- Carries three feed handles on a drill press's pinion shaft, and the depth ring that is clamped to it at any angle.
- Datum: the head's side face; distances run outward.
- Shaft: 20 mm, from a shoulder at 0.5 to its end at 44 mm, cross-drilled 5 mm at 38.5.
- Depth ring: 56 mm outside, from 0.5 to 31.5 mm; bore 32 mm up to 9.5, then 40 mm.
- Clamp shoe in the ring, centred at 23.5 mm: an M8 wing screw, tightened with 1.5 N m, presses it inward to 15.45 mm from the axis; it is 9 mm thick at 20 mm, and has flanks sloped 10 degrees.
- Handle bars: 10 mm, M10 x 1 at the inner end, pointed to bear on the shaft; 120 degrees apart, leaning 29.5 degrees outward, axes 24 mm from the shaft's at 43 mm.
- Load: 150 N at a knob, 151 mm along the bar; 14.3 N m at the depth stop.
- 5,000 a year; handled daily, some cutting fluid.

The hub joins handles, shaft and depth stop, and nearly all of it is round, so it is turned from free-cutting bar. Chrome protects it from hands and cutting fluid.

The depth ring turns on a 39.9 mm drum. A V-groove 9 mm wide and 5.5 mm deep runs round it. The shoe reaches only 4.5 mm in, so it wedges on the flanks. At 10 degrees they multiply the grip by up to 1 / sin 10° = 5.8 over a plain drum, at any angle and without steps.

Each bar brings up to 150 × 151 = 22.7 N m of bending. A reamed mouth of 10.03 mm, 7 mm deep, bears its plain shank, and the thread lies below. The holes open into the shaft's bore, so the bars' points can tighten on the shaft.

The outer end is a cone, close to square to the bars, which keeps their spot faces shallow. The pin's hole has its own 7 mm spot face, so the drill does not wander on the slope.

CAD program (build123d, mm):

```python
"""Feed hub. The shaft's axis is z, which runs outward from the head's middle; the head's side face, the brief's datum, lies at z = 44.5."""

import math
from build123d import *

PLAY = 0.05  # off the drum's radius, so that the depth ring turns on it
HUB_BORE = 20
HUB_SPIGOT = 32
RING_D = 56
RING_FROM = 45
RING_TO = 76
HUB_BACK, HUB_CONE, HUB_FACE, HUB_FACE_D, HUB_PIN_Z = RING_TO + 0.3, 82, 94, 44, 83
BARS = 3
BAR_D = 10
BAR_START = 92.5
BAR_LEAN = 29.5
BAR_SEAT = (24, 87.5)  # radius, and place along the shaft
BAR_PILOT = 7
BAR_MOUTH = BAR_D + 0.03
DEPTH_LOCK_Z = 68
DRUM_D, DRUM_Z = 40, 54  # the depth ring's wide bore, which turns on the hub's drum, and its floor
DRUM_R = DRUM_D / 2 - PLAY
WEDGE_W, WEDGE_DEEP, WEDGE_FLANK = 9, 5.5, 10  # a V-groove round the drum: 1.5 N m on the wing screw wedges the shoe in it, and holds 15 N m at any depth
HUB_PIN_ANGLE = BAR_START + 170
HUB_PIN_D = 5
HUB_SPOT_D, HUB_SPOT_R = 7, 25.5  # a spot face in the cone, on which the pin's drill starts square
HUB_FLOOR = HUB_FACE - 5
BAR_SPOT_D = BAR_D + 0.5
BAR_HOLE_DEEP = 21
CUT = Mode.SUBTRACT
Z = Vector(0, 0, 1)


def polar(r, angle):
    return r * math.cos(math.radians(angle)), r * math.sin(math.radians(angle))


def tan(angle):
    return math.tan(math.radians(angle))


def outline(corners, plane=Plane.XY, grow=0):
    """A closed sketch through corners (u, v) or (u, v, radius), grown all round if asked."""
    points, ends = [Vector(c[0], c[1]) for c in corners], []
    for k, corner in enumerate(corners):
        p = points[k]
        a, b = (points[k - 1] - p).normalized(), (points[(k + 1) % len(points)] - p).normalized()
        if len(corner) == 2:
            ends.append((p, None, p))
        else:
            r, half = corner[2], math.acos(a.dot(b)) / 2
            ends.append((p + a * (r / math.tan(half)), p + (a + b).normalized() * (r / math.sin(half) - r), p + b * (r / math.tan(half))))
    with BuildSketch(plane) as sketch:
        with BuildLine():
            for (start, middle, end), following in zip(ends, ends[1:] + ends[:1]):
                if middle is not None:
                    ThreePointArc(start, middle, end)
                if (following[0] - end).length > 1e-5:
                    Line(end, following[0])
        make_face()
        if grow:
            offset(amount=grow, kind=Kind.INTERSECTION)
    return sketch.sketch


def turned(profile, at=(0, 0, 0), way=Z, mode=Mode.ADD):
    """Revolves a profile of (r, z) or (r, z, radius) about an axis."""
    frame = Plane(origin=at, z_dir=way)
    return revolve(outline(profile, Plane(frame.origin, frame.x_dir, -frame.y_dir)), Axis(at, way), mode=mode)


def boss(at, way, d, length, taper=0, mode=Mode.ADD):
    turned([(0, 0), (d / 2, 0), (d / 2 - length * tan(taper), length), (0, length)], at, way, mode)


def bore(at, way, d, depth):
    boss(at, way, d, depth, mode=CUT)


def bar_axis(k):
    angle = BAR_START + 360 * k / BARS
    return Vector(*polar(BAR_SEAT[0], angle), BAR_SEAT[1]), Vector(*polar(1, angle), tan(BAR_LEAN)).normalized()


def wedge(deep):
    """The flanks of the hub's V-groove, from its mouth down to deep and up again, as (r, z) about its middle."""
    mouth, root = WEDGE_W / 2, WEDGE_W / 2 - deep * tan(WEDGE_FLANK)
    return [(DRUM_R, -mouth), (DRUM_R - deep, -root), (DRUM_R - deep, root), (DRUM_R, mouth)]


r, spigot, seat = RING_D / 2, HUB_SPIGOT / 2 - 0.5, HUB_BORE / 2
back, step = HUB_BACK, DRUM_Z + 0.5
with BuildPart() as hub:
    turned([(seat, RING_FROM + 0.6), (seat + 0.6, RING_FROM), (spigot - 0.5, RING_FROM), (spigot, RING_FROM + 0.5),
            (spigot, step), (DRUM_R - 0.5, step), (DRUM_R, step + 0.5), *[(x, DEPTH_LOCK_Z + z) for x, z in wedge(WEDGE_DEEP)], (DRUM_R, back),
            (r - 0.4, back), (r, back + 0.4), (r, HUB_CONE), (HUB_FACE_D / 2, HUB_FACE, 1), (0, HUB_FACE), (0, HUB_FLOOR), (seat, HUB_FLOOR)])
    for k in range(BARS):
        at, way = bar_axis(k)
        bore(at, way, BAR_SPOT_D, 5)
        bore(at, -way, BAR_MOUTH, BAR_PILOT)
        bore(at, -way, BAR_D, BAR_HOLE_DEEP)
    out = Vector(*polar(1, HUB_PIN_ANGLE))
    bore(out * HUB_SPOT_R + Z * HUB_PIN_Z, out, HUB_SPOT_D, r)
    bore(Z * HUB_PIN_Z, out, HUB_PIN_D, r)

result = hub.part
```
